This wall joins a hedge cutter's drive frame to its carrying arm and closes one side of the crank case. Measure back and up from the upper rear corner of the backbone, a flat bar 7.94 mm thick.

- A folded deck plate lies above: flat at height 0, then rising rearward at 62° from 35.4 mm back. The bend's underside has a 19 mm radius.
- The motor shelf's underside is at 87.4 mm height.
- The case's rear wall is 282.7 to 289 mm back.
- The crank cover's floor lies against the underside at 7.7 mm height, with M5 screws 124 and 259 mm back.
- The arm's flat side starts 291 mm back, 46 mm high, centred at 57.8 mm. It has M10 threads 307 and 361 mm back, 11.5 mm above and below centre.

When the cutter is parked, the ground is 22.3 mm below the datum. The arm joint carries 4 kN, reversing 12 times a second, and 5.5 kN in a knock. Wet outdoor use; 200 a year.

One flat plate can do both jobs, so the lug for the arm and the web along the deck are cut as a single piece with no joint between them. It is 9.53 mm S355, laser cut and welded into the frame.

The lug is 54 mm high at its rear end. Through two 11 mm holes, 32 × 9.53 = 305 mm² is left, so a 5.5 kN knock gives 18 MPa. The low reversing stress matters more than the peak. A 25 mm radius eases the corner where the lug meets the case.

The upper edge follows the underside of the deck, bend included, so it can be welded along its length. At the front the plate reaches 18.3 mm below the datum, which keeps it 4 mm off the ground.

The lower edge is straight where the cover lies. It is thick enough to take the M5 threads in its middle, 12 mm deep, so the cover needs no flange on this side. These are drilled and tapped in a jig.

CAD program (OpenSCAD, mm):

```openscad
/*
Near wall. Side of the crank case, tapped in its lower edge for the cover.

Drawn lying flat: x runs forward and y up from the ground. The datum, the backbone's upper rear corner, is at (-101, 22.3).
The saddle is the folded deck plate.
*/

$fn = 96;

T5 = 4.76;
T6 = 6.35;
T8 = 7.94;
T10 = 9.53;
T13 = 12.7;
T16 = 15.88;
T19 = 19.05;
CLEAR_10 = 11;  // clearance hole
RAIL_TOP = 35 - T5;
RAIL_Z = RAIL_TOP - T8;
BACKBONE_BACK = -101;
THRUST_T = 1.52;
// plays in the drive, which help to set the motor shelf's height
END_PLAY = 1.5;
HUB_PLAY = 0.2;
HUB_LENGTH = 44;
SADDLE_TOE = RAIL_Z + T6;
PIVOT_Z = SADDLE_TOE + T19;
HUB_Z = PIVOT_Z + THRUST_T + HUB_PLAY / 2;
BELL_Z = HUB_Z + (HUB_LENGTH - T16) / 2;
BALL_WIDE = 16;
ROD_Z = BELL_Z - BALL_WIDE / 2;
FLY_HIGH = 46.5;
FLY_Z = ROD_Z + T19 / 2 + END_PLAY + THRUST_T;
SHAFT_SHOULDER = 8;
MOTOR_Z = FLY_Z + FLY_HIGH + SHAFT_SHOULDER;
SADDLE_BACK = -390;
SADDLE_KNEE = -125;
SADDLE_ANGLE = 62;
SADDLE_R = 12.7;
CASE_Z = 30;
CASE_FRONT = -205;
SHELF_Z = MOTOR_Z - T13;
KEEL_Z = 4;
ARM_HIGH = 46;
ARM_Z = T5 + T6 + 1.5 * ARM_HIGH;
LUG_BACK = -478;
LUG_HALF = 27;
ARM_BOLTS = [for (x = [-408, -462], z = [-11.5, 11.5]) [x, z]];
EPS = 0.01;

// Where the upper face of the saddle's slope lies at a height.
function slope_x(z) =
    SADDLE_KNEE - SADDLE_R * tan(SADDLE_ANGLE / 2) - (z - SADDLE_TOE) / tan(SADDLE_ANGLE);

function under_x(z) = slope_x(z) - T6 / sin(SADDLE_ANGLE);

// Points of an arc of radius r that rounds the corner p between its neighbours a and b.
function fillet(a, p, b, r, steps = 24) =
    let (
        d = p - a,
        e = b - p,
        heading = atan2(d.y, d.x),
        turn = atan2(d.x * e.y - d.y * e.x, d * e),
        side = sign(turn),
        start = p - r * tan(abs(turn) / 2) * [cos(heading), sin(heading)],
        centre = start + side * r * [-sin(heading), cos(heading)]
    )
    [for (i = [0:steps])
        let (t = heading + turn * i / steps)
        centre + side * r * [sin(t), -cos(t)]];

// A stepped hole along +y that ends in a drill's point. Steps: [diameter, depth].
module drilled(steps) {
    last = steps[len(steps) - 1];
    profile = [
        [0, -EPS],
        for (i = [0:len(steps) - 1])
            let (r = steps[i][0] / 2, start = i == 0 ? -EPS : steps[i - 1][1])
            each [[r, start], [r, steps[i][1]]],
        [0, last[1] + last[0] / 2 * tan(20)]
    ];
    rotate([-90, 0, 0])
        rotate_extrude()
            polygon(profile);
}

WALL_TAPS = [for (x = [-360, -225]) [x, CASE_Z, T10 / 2]];
WALL_THREAD = 12;
WALL_DRILLED = 15;
LUG_HOLES = [for (b = ARM_BOLTS) [b.x, ARM_Z + b.y]];

// A lug for the arm, and a web that follows the underside of the saddle from the shelf to the backbone.
module frame_wall(top, belly) {
    knee = [under_x(RAIL_Z), RAIL_Z];
    high = ARM_Z + LUG_HALF;
    low = ARM_Z - LUG_HALF;
    lug_rear = [LUG_BACK, low];
    lug_front = [SADDLE_BACK - 25, low];
    rail_end = [BACKBONE_BACK, RAIL_Z];
    slope_top = [under_x(top), top];

    linear_extrude(T10)
        polygon([
            [SADDLE_BACK, top],
            [LUG_BACK, high],
            lug_rear,
            each fillet(lug_rear, lug_front, belly[0], 25),
            each belly,
            [knee.x - 15, KEEL_Z],
            [BACKBONE_BACK, KEEL_Z],
            rail_end,
            each fillet(rail_end, knee, slope_top, SADDLE_R + T6),
            slope_top
        ]);
}

difference() {
    frame_wall(SHELF_Z, [[SADDLE_BACK + 5, CASE_Z], [CASE_FRONT, CASE_Z]]);

    for (at = LUG_HOLES)
        translate([at.x, at.y, -EPS])
            cylinder(d = CLEAR_10, h = T10 + 2 * EPS);

    for (at = WALL_TAPS)
        translate(at)
            drilled([[5, WALL_THREAD], [4.2, WALL_DRILLED]]);
}
```
